A rack-mounted power supply has a steel case 445 mm wide and 736 long, open at the top, with an 18 mm lip turned inward along each long side. Its cover must screw to six M4 threads in the lips, 211 either side of the middle and 30, 363 and 696 from the front edge, and be earthed through those screws, whose serrated flanges are 9.4 across. Earthed screw heads near the middle come to 1.2 mm below the lips' upper faces, and the cover must not rest on them, though a hand may press it down that far; 40 covers are made a year.

A flat sheet is enough, as the case's lips already stiffen the long edges. It covers the case exactly, 445 x 736, so nothing stands out at the sides to catch in the rack.

The sheet spans 409 between the lips. In 1.5 mm steel it sags by up to 0.7 under its own weight, which leaves 0.5 above the screw heads. At 1 mm thick it could sag by about 1.5 and lie on them.

DC01 is laser cut in one pass, with corners of radius 2, and powder coated. The six holes are 4.5, which lets M4 screws find threads in a welded case and still leaves a ring of sheet under each flange, where the serrations cut through the paint to make the earth contact.

The model, in build123d:

```python
"""Supply lid."""

from build123d import *

X = Vector(1, 0, 0)
Y = Vector(0, 1, 0)
Z = Vector(0, 0, 1)
BOTH = (-1, 1)
SHEET = 1.5
CLEAR = {3: 3.4, 4: 4.5, 5: 5.5, 6: 6.6, 8: 9, 10: 11, 12: 13.5}
SUPPLY = (445, 736, 132.5)
CASE_T = 2
CASE_HALF = SUPPLY[0] / 2 - CASE_T  # to the inside of a wall
CASE_LID_SCREWS = [(s * (CASE_HALF - 9.5), 30 + 333 * k) for s in BOTH for k in range(3)]


def plane_at(origin, way=Z, x=None):
    """The plane at origin that faces that way; on an upright one, y is up."""
    if x is None:
        x = X if abs(way.Z) > 0.99 else Z.cross(way)
    return Plane(Vector(origin), x_dir=x, z_dir=way)


def at(origin, way=Z, x=None):
    return Location(plane_at(origin, way, x))


def boss(points, way, d, length, mode=Mode.ADD):
    with Locations(*(at(point, way) for point in points)):
        Cylinder(d / 2, length, align=(Align.CENTER, Align.CENTER, Align.MIN), mode=mode)


def drill(points, way, d, depth):
    boss(points, way, d, depth, Mode.SUBTRACT)


def rounded(width, height, radius, points=((0, 0),), plane=Plane.XY):
    with BuildSketch(plane) as sketch:
        with Locations(*points):
            RectangleRounded(width, height, radius)
    return sketch.sketch


def flat_plate(width, height, t, holes, radius=2):
    """A cut plate on z = 0 about its middle; holes gives the places for each diameter."""
    with BuildPart() as plate:
        extrude(rounded(width, height, radius), t)
        for d, points in holes.items():
            drill(points, Z, d, t)
    return plate.part


def spots(places, points):
    """Where these points of a part lie when it stands at each of the places."""
    return [((place if isinstance(place, Location) else Pos(place)) * Pos(Vector(p))).position for place in places for p in points]


result = flat_plate(*SUPPLY[:2], SHEET, {CLEAR[4]: spots([-Y * SUPPLY[1] / 2], CASE_LID_SCREWS)})
```
